This part carries a microscope camera, letting it rise, turn and be clamped. The camera's barrel is 23.2 mm in diameter and 25 to 30 mm long, and its shoulder must rest 63 mm above the floor on which the part stands at its lowest. From that floor, a well 32 mm wide rises 2 mm, a 35 mm chamber continues to a ceiling at 22 mm, and a greased 27 mm H8 guide bore runs from there to 43 mm. The part goes in from below and must stop against the ceiling after rising 20 mm. A fixed brass screw with a 3 mm flat tip presses radially at 33 mm with about 205 N, and the barrel must still slip out. The camera puts 20 N downward on it; light passes up the middle through at least 20 mm, without glare. Yearly need: 3,000.

A 26.95 mm skirt slides in the guide with 0.05 mm of play. At its foot, a lip 31 mm across and 2 mm high fits the well and meets the ceiling after exactly 20 mm.

The clamp decides the bore. The socket is 25 mm deep, so it starts at 38 mm, 5 mm above the screw's axis, and the tip bears on a 1.7 mm wall below it. Some squeeze will still reach the socket, so I finish it at 23.28 mm; a test with a full-size barrel must confirm that this is enough. A lead-in opens to 23.8 mm at the rim.

Below the socket the bore is 23.5 mm and painted matt black against glare, with room for longer barrels. The skirt tapers to a 25 mm neck, leaving 0.86 mm of wall below the lead-in.

I turn it from aluminium 6061-T6 tube, skirt and socket in one chucking so that they run true, and anodise it matt for a hard sliding face.

CAD program (OpenSCAD, mm):

```openscad
// Eyepiece tube.

$fn = 96;

HEIGHT = 78;  // of the whole adapter, from its foot to this tube's rim, with the tube fully down
EDGE = 0.3;  // chamfer on turned edges
FINE_EDGE = 0.2;  // chamfer on thin rims
PLAY = 0.05;  // off the shaft of a sliding fit
FOOT_H = 6;
FLANGE_H = 3;
SPIGOT_H = 8;
WELL_H = 2;
SEAM_Z = FOOT_H + FLANGE_H;
BASE_H = SEAM_Z + SPIGOT_H;
TUBE_Z = BASE_H - WELL_H;
BARREL_D = 23.2;  // standard microscope eyepiece barrel, as on the camera
BARREL_L = 25;
SOCKET_PLAY = 0.08;  // middle of D8; the locked thumbscrew squeezes half of it away
SOCKET_D = BARREL_D + SOCKET_PLAY;
PAINTED_D = 23.5;  // below the socket: longer barrels clear its black paint
LEAD_D = 23.8;  // lead-in for the camera's barrel
LEAD_L = 0.8;
NECK_D = 25;
NECK_L = 17;
CONE_H = 1.5;
GUIDE_D = 27;  // H8 bore of the body
SKIRT_D = GUIDE_D - PLAY;
LIP_D = 31;  // pull-out stop
LIP_H = 2;
TUBE_L = HEIGHT - TUBE_Z;
SOCKET_Z = TUBE_L - BARREL_L;
NECK_Z = TUBE_L - NECK_L;

// Points of a turned outline, from [diameter, height] pairs.
function half_section(corners) = [for (c = corners) [c[0] / 2, c[1]]];

module tube() {
    // Lip, skirt, cone and neck round the socket and the painted bore
    rotate_extrude()
        polygon(half_section([
            [PAINTED_D, EDGE],
            [PAINTED_D + 2 * EDGE, 0],
            [LIP_D - 2 * EDGE, 0],
            [LIP_D, EDGE],
            [LIP_D, LIP_H - EDGE],
            [LIP_D - 2 * EDGE, LIP_H],
            [SKIRT_D, LIP_H],
            [SKIRT_D, NECK_Z - CONE_H],
            [NECK_D, NECK_Z],
            [NECK_D, TUBE_L - FINE_EDGE],
            [NECK_D - 2 * FINE_EDGE, TUBE_L],
            [LEAD_D, TUBE_L],
            [SOCKET_D, TUBE_L - LEAD_L],
            [SOCKET_D, SOCKET_Z],
            [PAINTED_D, SOCKET_Z - EDGE]
        ]));
}

tube();
```
